Front body of a robotic mower: a sealed tray for the cutter's lift, and a shield round the blades. 3,000 a year; water jets. Datum: ground under the drive axle's middle; nose −y, z up, mm.
- Body joint: 45 flange on the rear face, y −66, z 134; bore 22, with a 26 x 1.5 O-ring round it in the tub's face; four M4 with sealing rings on a 37 circle; 12 Nm pitch.
- Hood: foam seal on z 158; M4 with sealing rings under their heads, from below at (±62, −84), (±64, −128), (±64, −228), (±126, −318), (±193, −334), (±84, −366).
- Caster stems: 10, in 12 bushes, (±160, −340); 90 N.
- Lift: 10 mm rods standing on z 120 at (±22, −230), (±56, −178), aligned by the cup; 82 cup through the floor at y −178; bellows screws on a 140 circle.
- Blades: 250 circle, z 20 to 65.
- Nose: sensor brackets, two M4 studs each with sealing nuts, x about ±158 and ±180, z 131; comb screws (±9, −385), (±60, −382), (±100, −375).
- Twist buffers: (±60, −60, 153); bar's lead: (0, −396, 142).

Tray and blade shield could be two pieces, but then they would need a joint close to the blades. I mould them as one in glass-filled polypropylene, parted round the waist, up under the dome and down the skirts.

The tray's walls taper from 4 mm near the floor to about 3 at the rim; the shield is 3 mm. Its skirts reach down to z 38, with arches about 26 mm wide that let grass in. Small holes drain the dome, outside the sealed tray.

The joint's 12 Nm would bend the thin floor. Ribs therefore run from its seat to the screw posts at (±64, −128), and from these to the side walls.

The caster tubes are reamed after moulding, since each stem's two bushes must line up. The rods' holes are 5.5 mm for M5, so the rods can float until the cup has aligned them. Hood screws rise through hollow posts, which keeps their heads outside the seal; a ring under each head closes its hole into the tray.

The model, in CadQuery:

```python
"""Front tub."""

import math
import cadquery as cq

WALL = 3
DRAFT = 1
TUB_DRAFT = 0.6
GASKET = 2
GROOVE = 1.15
SEAT_D = 12
PILOT = 3.1
CLEAR = {3: 3.4, 4: 4.5, 5: 5.5, 6: 6.6}
SIDES = (1, -1)
PIVOT_Z = 134
BLADE_Y = -178
CASTER_X = 160
CASTER_Y = -340
REAR_SEAM = 172
REAR_RIM = REAR_SEAM - GASKET
TUBE_BORE = 22
TUBE_SCREW_R = 18.5
FACE_SEAL = 26
BUFFER, BUFFER_Z = (60, -60.5), REAR_RIM - WALL - 14
BACK_Y = -66
FRONT_PLAN = [(78, BACK_Y, 9), (78, -303, 72), (211, -303, 29), (211, -364, 29), (0, -404, 500)]
FLOOR_Z = 112
FRONT_RIM = 158
TUB_WALL = 4
SUMP, SUMP_Z = (70, -368, -292), 98
SHELF_PLAN = [(108, BACK_Y - 0.5, 6), (139, -98, 90), (150, -136, 8), (214, -132, 7), (217, -205, 500), (212, -273, 14), (186, -283, 8), (180, -325, 7)]
DOME = [(0, 163), (135, 152, 8), (146, 124, 12), (300, 124)]  # radius about the blade, height
SKIRT_X, SKIRT_Z, ARCH_Z = 197, 38, 69
ARCHES = [(-168, 26), (-201, 27), (-235, 27)]  # middle, width
COMB_SCREWS = [(9, -385.5), (60, -382), (100, -375.5)]
FRONT_SCREWS = [(62, -84), (64, -128), (64, -228), (126, -318), (193, -334), (84, -366)]
SEAT_RIB_X, SEAT_RIB_Z = 21, 150  # ribs tie the body joint's seat to the second screw posts, and these to the side walls
BAR_END_Z = 146
BRACKET_X = 172
BRACKET_HOLES = (-14, 8)
BRACKET_Z = 131
SHELF_Z = BAR_END_Z - 1
CONDUIT_Z = 142
CONDUIT_D = 14
STEM_TUBE = 150
LEAD_Y = -52
GUIDE = (22, LEAD_Y)
POST = (56, 0)
ROD_Z = 120
CUP_R = 40
BELLOWS_SCREW_R = 70
BELLOWS_FLANGE = 1.7


def tan(degrees):
    return math.tan(math.radians(degrees))


def polar(r, degrees):
    return r * math.cos(math.radians(degrees)), r * math.sin(math.radians(degrees))


def ring_of(r, count=4, start=45):
    return [polar(r, start + 360 * k / count) for k in range(count)]


def paired(points):
    """Each point and its mirror image."""
    return [(s * p[0], *p[1:]) for p in points for s in SIDES]


def both(half):
    return half + [(-p[0], *p[1:]) for p in reversed(half) if p[0]]


def oblong(x, y0, y1, r):
    return both([(x, y0, r), (x, y1, r)])


def corner_arcs(points, by=0.0, z=0.0):
    """Start, middle, end, centre and angle of each corner's arc, with the outline moved inward by so much."""
    spots = [cq.Vector(p[0], p[1], z) for p in points]
    turn = math.copysign(1, sum(a.cross(b).z for a, b in zip(spots, spots[1:] + spots[:1])))
    arcs = []
    for k, spot in enumerate(spots):
        into, away = (spot - spots[k - 1]).normalized(), (spots[(k + 1) % len(spots)] - spot).normalized()
        bend = math.atan2(into.cross(away).z, into.dot(away))
        left = cq.Vector(-into.y - away.y, into.x + away.x, 0).normalized()
        spot = spot + left * (turn * by / math.cos(bend / 2))
        r = points[k][2] if len(points[k]) > 2 else 0
        r = r and max(r - by * turn * math.copysign(1, bend), 0.3)
        reach, centre = r * abs(math.tan(bend / 2)), spot + left * math.copysign(r / math.cos(bend / 2), bend)
        arcs.append((spot - into * reach, centre - left * math.copysign(r, bend), spot + away * reach, centre, math.degrees(bend) * bool(r)))
    return arcs


def outline(points, by=0.0, z=0.0):
    """A face from corners (x, y, radius)."""
    arcs, edges = corner_arcs(points, by, z), []
    for arc, following in zip(arcs, arcs[1:] + arcs[:1]):
        edges += [cq.Edge.makeThreePointArc(*arc[:3])] if arc[4] else []
        edges += [cq.Edge.makeLine(arc[2], following[0])] if (arc[2] - following[0]).Length > 1e-6 else []
    return cq.Face.makeFromWires(cq.Wire.assembleEdges(edges))


def cone_wall(a, b):
    """The conical wall between two corner arcs about one axis."""
    section = cq.Face.makeFromWires(cq.Wire.makePolygon([a[0], b[0], b[3], a[3]], close=True))
    wedge = cq.Solid.revolve(section, abs(a[4]), a[3], a[3] + cq.Vector(0, 0, math.copysign(1, a[4])))
    return next(face for face in wedge.Faces() if face.geomType() == "CONE")


def tower(points, z0, z1, draft=DRAFT, by=0.0):
    """An outline at z0, extruded to z1 and narrowing by the draft; its walls are planes and cones."""
    if not draft:
        return cq.Solid.extrudeLinear(outline(points, by, z0), cq.Vector(0, 0, z1 - z0))
    far = by + abs(z1 - z0) * tan(draft)
    pairs = list(zip(corner_arcs(points, by, z0), corner_arcs(points, far, z1)))
    faces = [outline(points, by, z0), outline(points, far, z1)]
    for (a, b), (c, d) in zip(pairs, pairs[1:] + pairs[:1]):
        faces.append(cq.Face.makeFromWires(cq.Wire.makePolygon([a[2], c[0], d[0], b[2]], close=True)))
        if a[4] and math.dist(a[3].toTuple()[:2], b[3].toTuple()[:2]) < 1e-6:
            faces.append(cone_wall(a, b))
        elif a[4]:
            faces.append(cq.Face.makeRuledSurface(cq.Edge.makeThreePointArc(*a[:3]), cq.Edge.makeThreePointArc(*b[:3])))
    return cq.Solid.makeSolid(cq.Shell.makeShell(faces)).fix()


def along_x(points, x0, x1):
    """An outline in (y, z), extruded from x0 to x1."""
    plane = cq.Plane.named("YZ", origin=(x0, 0, 0))
    return cq.Solid.extrudeLinear(outline(points).moved(cq.Location(plane)), cq.Vector(x1 - x0, 0, 0))


def along_y(points, y0, y1):
    """An outline in (x, z), extruded from y0 to y1."""
    plane = cq.Plane.named("XZ", origin=(0, y0, 0))
    return cq.Solid.extrudeLinear(outline(points).moved(cq.Location(plane)), cq.Vector(0, y1 - y0, 0))


def turned(points):
    """An outline in (r, z), revolved about z."""
    face = outline(points).moved(cq.Location(cq.Plane.named("XZ")))
    return cq.Solid.revolve(face, 360.0, cq.Vector(0, 0, 0), cq.Vector(0, 0, 1))


def block(x0, x1, y0, y1, z0, z1):
    return cq.Solid.makeBox(x1 - x0, y1 - y0, z1 - z0, cq.Vector(x0, y0, z0))


def peg(d, z0, z1, draft=0.0, at=(0, 0)):
    """A round of diameter d at z0, narrowing toward z1 by the draft."""
    start, way, length = cq.Vector(at[0], at[1], z0), cq.Vector(0, 0, math.copysign(1, z1 - z0)), abs(z1 - z0)
    if draft:
        return cq.Solid.makeCone(d / 2, d / 2 - length * tan(draft), length, start, way)
    return cq.Solid.makeCylinder(d / 2, length, start, way)


def rod(d, start, way, length):
    return cq.Solid.makeCylinder(d / 2, length, cq.Vector(*start), cq.Vector(*way))


def rib(a, b, z0, z1, t=2.0):
    """A drafted rib from a to b, t thick at its root z0."""
    across = cq.Vector(a[1] - b[1], b[0] - a[0], 0).normalized() * (t / 2)
    return tower([(p[0] + s * across.x, p[1] + s * across.y) for p, s in ((a, 1), (b, 1), (b, -1), (a, -1))], z0, z1, TUB_DRAFT)


def blended(solid, r):
    """The solid with the rim of its bottom rounded."""
    return cq.Workplane(obj=solid).faces("<Z").edges().fillet(r)


def group(shapes):
    """Several pieces on one stack."""
    return cq.Workplane("XY").newObject(shapes)


AHEAD = (0, -1, 0)
ASTERN = (0, 1, 0)


def chimney(at, z0, z1, cup=9.8, hole=CLEAR[4]):
    """A hollow post from the floor at z0 that holds a screw's head under z1, with a cup for the cover's boss: the post and its bore."""
    slope = (z1 - z0) * tan(TUB_DRAFT)
    post = peg(13 + 2 * slope, z0 + 1, z1 + 2, TUB_DRAFT, at)
    return post, [peg(8.6 + 2 * slope, z0 - 1, z1 - WALL, TUB_DRAFT, at), peg(hole, z1 - 4, z1 + 1, 0, at), peg(cup, z1, z1 + 3, 0, at)]


def pilot(z0, z1, at, d=PILOT):
    """A cored hole for a thread-forming screw that goes in at z0."""
    return peg(d + 0.15, z0, z1, TUB_DRAFT, at)


def groove(bore):
    """The groove of a face O-ring, from z = 0 up."""
    return turned([(bore / 2 - 0.1, 0), (bore / 2 + 2, 0), (bore / 2 + 2, GROOVE), (bore / 2 - 0.1, GROOVE)])


def boss(d, z0, z1, at):
    """A drafted boss from its root z0 to its tip z1, d across at the tip."""
    return peg(d + 2 * abs(z1 - z0) * tan(TUB_DRAFT), z0, z1, TUB_DRAFT, at)


WAIST_Z = FLOOR_Z + 4  # the tray's widest line; the skirts stand further out
HOOD_FOOT = FRONT_RIM + GASKET
ROD_PLACES = [(x, BLADE_Y + y) for x, y in paired([GUIDE, POST])]
PIVOT = cq.Location(cq.Plane.named("XZ", origin=(0, BACK_Y, PIVOT_Z)))
RING_PLACES = [(x, BLADE_Y + y) for x, y in ring_of(BELLOWS_SCREW_R)]
GUARD_MOUTH = both([(SKIRT_X + 1, 10), (SKIRT_X - 1, WAIST_Z, 5)])
NOSE_ANGLE = math.degrees(math.atan2(FRONT_PLAN[3][1] - FRONT_PLAN[4][1], FRONT_PLAN[3][0]))


def bracket_place(side):
    """On the wing's front wall, under the bar: x along the wall, -y away from it."""
    y = FRONT_PLAN[4][1] + BRACKET_X * tan(NOSE_ANGLE) + 0.1
    return cq.Location(cq.Vector(side * BRACKET_X, y, SHELF_Z), cq.Vector(0, 0, 1), side * NOSE_ANGLE)


def guard_body(by=0.0):
    """The blade guard's skin: a dome about the blade that runs out into a shelf and a skirt on each side."""
    (_, top), knee, foot, (far, shelf) = DOME
    lean = math.hypot(1, (knee[1] - foot[1]) / (foot[0] - knee[0])) * (foot[0] - knee[0]) / (knee[1] - foot[1])
    side = [(0, top - by), (knee[0] - by * (lean - 0.36), knee[1] - by * 0.95, knee[2] - by), (foot[0] - by * (lean - 0.39), shelf - by, foot[2] + by), (far, shelf - by), (far, 20), (0, 20)]
    dome = turned(side).translate(cq.Vector(0, BLADE_Y, 0))
    return dome.intersect(tower(both(SHELF_PLAN), SKIRT_Z - by, 170, TUB_DRAFT, by - 0.6))


def front_room():
    room = blended(tower(both(FRONT_PLAN), 180, FLOOR_Z + WALL, TUB_DRAFT, TUB_WALL - 0.7), 1)
    return room.union(blended(tower(oblong(*SUMP, 14), FLOOR_Z + 4, SUMP_Z + WALL, 12, WALL), 2))


def arches(side):
    """The gaps between the teeth of a side comb."""
    gaps = [[(y - w / 2 - 1, 20), (y + w / 2 + 1, 20), (y + w / 2 - 0.5, ARCH_Z, 12.5), (y - w / 2 + 0.5, ARCH_Z, 12.5)] for y, w in ARCHES]
    gaps.append([(-300, 20), (-264, 20), (-266, 58, 3), (-284, 88), (-300, 88)])
    return [along_x(gap, side * 190, side * 260) for gap in gaps]


def guard_holes():
    """The drain holes in the left half of the guard: rings in the dome, slots in its wall, a patch in the shelf."""
    holes = []
    for k, r in enumerate((89, 98, 107, 116, 125)):
        spots = [polar(r, 4.5 * (n + k % 2 / 2)) for n in range(-14, 14)]
        holes += [peg(5.2, 165, 145, 1, (x, BLADE_Y + y)) for x, y in spots if x > 84 + max(-y - 55, 0) ** 2 / 60 and y < 100]
    slot = tower([(131, -2.9, 2.4), (143, -2.9, 2.4), (143, 2.9, 2.4), (131, 2.9, 2.4)], 156, 126)
    holes += [slot.moved(cq.Location(cq.Vector(0, BLADE_Y, 0), cq.Vector(0, 0, 1), 4.5 * n)) for n in range(-9, 11)]
    for k, x in enumerate(range(205, 160, -8)):
        spots = [(x, -262 - 3 * k + 9.5 * n - 1.75 * (k % 2)) for n in range(12)]
        holes += [peg(5.6, 126, 119, 1, p) for p in spots if math.dist(p, (0, BLADE_Y)) > 178 and p[1] < -160 - 17 * k]
    return holes


def buffer_lug(x, by=0.0):
    """A hollow lug behind the tub; its rubber buffer meets the rear tub's rim at the end of the twist."""
    front = BACK_Y - 2 * (not by) - by + 0.2 * bool(by)
    return tower([(x - 9, front), (x + 9, front), (x + 9, BUFFER[1] + 6, 3), (x - 9, BUFFER[1] + 6, 3)], WAIST_Z - by, BUFFER_Z - by, TUB_DRAFT, by)


def front_chimneys():
    return [chimney(p, FLOOR_Z, HOOD_FOOT, 10.6) for p in paired(FRONT_SCREWS)]


def front_floor_holes():
    """What the lower mould forms in the floor: pilots for the combs and the bellows ring, recesses for the rods' screws."""
    return [pilot(FLOOR_Z - 2, FLOOR_Z + 11, p) for p in paired(COMB_SCREWS) + RING_PLACES] + [peg(10.5, FLOOR_Z - 1, FLOOR_Z + 3, 2, p) for p in ROD_PLACES]


def pivot_holes():
    return [rod(d, (x, BACK_Y + 1, PIVOT_Z + z), AHEAD, 7) for d, (x, z) in [(TUBE_BORE, (0, 0)), *((CLEAR[4], p) for p in ring_of(TUBE_SCREW_R))]]


plan = both(FRONT_PLAN)
tub = cq.Workplane(obj=guard_body()).cut(group([guard_body(WALL)]))
tub = tub.cut(along_y(GUARD_MOUTH, -400, 0))
tub = tub.cut(group([gap for s in SIDES for gap in arches(s)]))

teeth = [(a[0] + b[0]) / 2 for a, b in zip(ARCHES, ARCHES[1:])]
skin = guard_body(1)
tub = tub.union(group([
    rib((s * 200, y), (s * 216, y), 122, SKIRT_Z, 3.2)
    .intersect(along_y([(s * 208.2, 123), (s * 216, 123), (s * 216, SKIRT_Z), (s * 210, SKIRT_Z)], -300, 0))
    .intersect(skin)
    for y in teeth for s in SIDES
]))
tub = tub.union(group([tower([(s * 212, -154, 1), (s * 220, -154, 2), (s * 220, -131, 2), (s * 212, -131, 1)], SKIRT_Z, SKIRT_Z + WALL, 2) for s in SIDES]))  # feet

tub = tub.union(group([tower(plan, WAIST_Z, FRONT_RIM, TUB_DRAFT)]))
tub = tub.union(blended(tower(plan, WAIST_Z, FLOOR_Z, 2), 3))
tub = tub.union(group([
    tower(plan, 166, WAIST_Z, TUB_DRAFT, -0.9)
    .intersect(guard_body(1.5))
    .intersect(block(-250, 250, -400, BACK_Y - 2, 0, FRONT_RIM))
]))
tub = tub.union(blended(tower(oblong(*SUMP, 14), FLOOR_Z + 1, SUMP_Z, 12, 0.6), 5))
tub = tub.union(group([tower([(s * 66, -353), (s * 120, -350, 2), (s * 120, -329, 2), (s * 66, -322)], FLOOR_Z + 1, FLOOR_Z - 1.2, 30) for s in SIDES]))  # ribs from the sump to the casters
tub = tub.cut(group([block(-75, 75, -400, 0, FRONT_RIM, 170), tower(plan, FRONT_RIM, 170, 0, -1)]))

seat = cq.Plane(origin=(0, BACK_Y, PIVOT_Z + 1), xDir=(-1, 0, 0), normal=ASTERN)
tub = tub.union(group([tower(oblong(26, -19, 21, 4), -2, 0, 10).moved(cq.Location(seat))]))
tub = tub.union(group([buffer_lug(x) for x, _ in paired([BUFFER])]))
tub = tub.cut(group(front_room().solids().vals() + [s for p in paired([BUFFER]) for s in (buffer_lug(p[0], 2.5), peg(4.8, BUFFER_Z - 3, BUFFER_Z + 1, 0, p))]))

inside = FLOOR_Z + 2
tub = tub.union(group([post for post, _ in front_chimneys()]))
tub = tub.union(group([boss(17, inside, STEM_TUBE, p) for p in paired([(CASTER_X, CASTER_Y)])]))
tub = tub.union(group([rib((s * CASTER_X, CASTER_Y), (s * x, y), inside, 140, 2.4) for x, y in FRONT_SCREWS[3:5] for s in SIDES]))
tub = tub.union(group([boss(17, inside, ROD_Z, p) for p in ROD_PLACES]))
tub = tub.union(group([boss(8, inside, FLOOR_Z + 13.5, p) for p in paired(COMB_SCREWS) + RING_PLACES]))
tub = tub.union(group([boss(6.6, FLOOR_Z + 1, FLOOR_Z - BELLOWS_FLANGE, p) for p in RING_PLACES]))  # the bellows ring is screwed down on these
x, y = FRONT_SCREWS[1]
tub = tub.union(group([rib((s * end_x, end_y), (s * x, y), inside, SEAT_RIB_Z, 2.6) for end_x, end_y in ((SEAT_RIB_X, BACK_Y - 2), (FRONT_PLAN[0][0] - 2, y)) for s in SIDES]))

tub = tub.cut(group([bore for _, bores in front_chimneys() for bore in bores] + front_floor_holes()))
tub = tub.cut(group([peg(SEAT_D, FLOOR_Z - 1, STEM_TUBE + 1, 0, p) for p in paired([(CASTER_X, CASTER_Y)])]))
tub = tub.cut(group([peg(CLEAR[5], FLOOR_Z, ROD_Z, 0, p) for p in ROD_PLACES]))  # the rods float here until the cup has aligned them
tub = tub.cut(peg(2 * CUP_R + 6, FLOOR_Z - 1, FLOOR_Z + 4, 0, (0, BLADE_Y)))
tub = tub.cut(group([*pivot_holes(), groove(FACE_SEAL).moved(PIVOT)]))
tub = tub.cut(group([rod(CLEAR[4], (s * x, -1, BRACKET_Z - SHELF_Z), ASTERN, 6.5).moved(bracket_place(s)) for x in BRACKET_HOLES for s in SIDES]))
tub = tub.cut(rod(CONDUIT_D, (0, -400, CONDUIT_Z), ASTERN, 11))
drains = guard_holes()
tub = tub.cut(group(drains + [hole.mirror("YZ") for hole in drains]))

result = tub
```
